In a robot's wrist, a row of four spur gears carries the drive sideways from a motor to the bending joint, and the middle two are this part; 3,000 are needed a year. The outer gears have 46 teeth of module 1, 20° pressure angle. Centres lie in a straight line, 54 mm from an outer gear to a middle one and 62 mm between the middle ones. Each runs on a ball bearing of 10 × 26 × 8 mm. From that bearing's inner side face, the datum, the outer gears' teeth reach from −0.5 to 8 mm. A 15 mm post stands below the bearing. Tooth force peaks at 120 N and reverses, at up to 3,400 rpm, in semi-fluid grease.

Centre distances of 54 and 62 mm at module 1 both give 62 teeth. In a straight row the two tooth forces add up, so the bearing takes 240 N. It sits directly under the teeth, which leaves hardly any tilting load.

At 11 m/s the flanks must be accurate, and every tooth is bent both ways. I use 16MnCr5, hobbed, case-hardened and ground on flanks and bearing seat.

The face is 10 mm wide, from −1.5 to 8.5 mm, and so covers the neighbours' 8.5 mm with some to spare on both sides.

The seat is 26.025 mm, a slip fit in which the bearing is bonded; a press fit would squeeze its small clearance. A lip 1.5 mm thick with a 23 mm bore stops the bearing at one side, so its depth needs no gauge. The lip clears the post by 4 mm all round.

The model, in build123d:

```python
"""Idler gear. z = 0 is the outer face of the lip; the datum, the bearing's inner side face, lies at z = 1.5."""

import math
from typing import NamedTuple
from build123d import *

Z = Vector(0, 0, 1)
LEAD_IN = 0.6


class Gear(NamedTuple):
    module: float
    teeth: int
    width: float

    @property
    def r(self):
        return self.module * self.teeth / 2

    @property
    def tip(self):
        return self.r + self.module

    @property
    def backlash(self):
        return 0.06 * self.module


class Ring(NamedTuple):
    bore: float
    outside: float
    width: float


IDLER = Gear(1, 62, 10)
IDLER_BEARING = Ring(10, 26, 8)


def polar(r, angle):
    return r * math.cos(math.radians(angle)), r * math.sin(math.radians(angle))


def spaced(count, start=0):
    return [start + 360 * k / count for k in range(count)]


def outline(corners):
    """A flat face through corners (u, v) or (u, v, radius)."""
    points, arcs = [Vector(c[0], c[1]) for c in corners], []
    for k, p in enumerate(points):
        r = corners[k][2] if len(corners[k]) > 2 else 0
        a, b = (points[k - 1] - p).normalized(), (points[(k + 1) % len(points)] - p).normalized()
        half = math.radians(a.get_angle(b)) / 2
        arcs.append((p + a * (r / math.tan(half)), p + (a + b).normalized() * (r / math.sin(half) - r), p + b * (r / math.tan(half))) if r else (p,))
    sides = [Edge.make_three_point_arc(*arc) for arc in arcs if len(arc) > 1]
    sides += [Edge.make_line(a[-1], b[0]) for a, b in zip(arcs, arcs[1:] + arcs[:1]) if (a[-1] - b[0]).length > 1e-6]
    face = Face(Wire(sides))
    return face if face.normal_at().Z > 0 else outline(corners[::-1])


def turned(corners, at=Location()):
    """A body of revolution about z through corners (r, z)."""
    with BuildPart() as part:
        revolve(Plane.XZ * outline(corners), Axis.Z)
    return at * part.part


def stepped(*steps, inside=False, lead=LEAD_IN):
    """One side of a turned profile from steps (diameter, from z, to z); every corner that stands proud has a lead-in."""
    side, points = -1 if inside else 1, []
    for k, (d, z0, z1) in enumerate(steps):
        low, high = (not 0 <= j < len(steps) or side * (d - steps[j][0]) > 3 * lead for j in (k - 1, k + 1))
        points += [(d / 2 - side * lead, z0), (d / 2, z0 + lead)] if low else [(d / 2, z0)]
        points += [(d / 2, z1 - lead), (d / 2 - side * lead, z1)] if high else [(d / 2, z1)]
    return points


class Profile(NamedTuple):
    """A turned blank: its outside and its bore, both with z rising."""
    outside: list
    inside: list

    def solid(self):
        return turned(self.outside + self.inside[::-1])


def tooth_gaps(gear, z0, z1):
    """What the hob takes from a blank: involute gaps of 20 degrees, one of them on +x."""
    base, root, rim = gear.r * math.cos(math.radians(20)), gear.r - 1.25 * gear.module, gear.tip + 0.2

    def half_gap(r):
        involute = [math.tan(a) - a for a in (math.acos(min(base / r, 1)), math.radians(20))]
        return math.degrees((math.pi * gear.module / 2 + gear.backlash) / (2 * gear.r) + involute[0] - involute[1])

    def flank(side):
        foot, *curve = (Vector(*polar(r, side * half_gap(r)), z0) for r in (root, max(root, base), gear.r + 0.1 * gear.module, rim))
        return [Edge.make_three_point_arc(*curve), *([Edge.make_line(foot, curve[0])] if base > root else [])], foot, curve[-1]

    (left, a, b), (right, c, d) = flank(1), flank(-1)
    gap = Solid.extrude(Face(Wire([*left, *right, Edge.make_line(a, c), Edge.make_line(b, d)])), Z * (z1 - z0))
    return [gap.moved(Rot(0, 0, angle)) for angle in spaced(gear.teeth)]


IDLER_LIP, IDLER_SEAT = 1.5, IDLER_BEARING.outside + 0.025  # the bearing is bonded in with retaining compound


def idler_blank(stock=0):
    return Profile(stepped((2 * IDLER.tip, 0, IDLER.width), lead=0.4),
                   stepped((23, 0, IDLER_LIP), (IDLER_SEAT - 2 * stock, IDLER_LIP, IDLER.width), inside=True, lead=0.4))


with BuildPart() as part:
    add(idler_blank().solid())
    add(tooth_gaps(IDLER, 0, IDLER.width), mode=Mode.SUBTRACT)

result = part.part
```
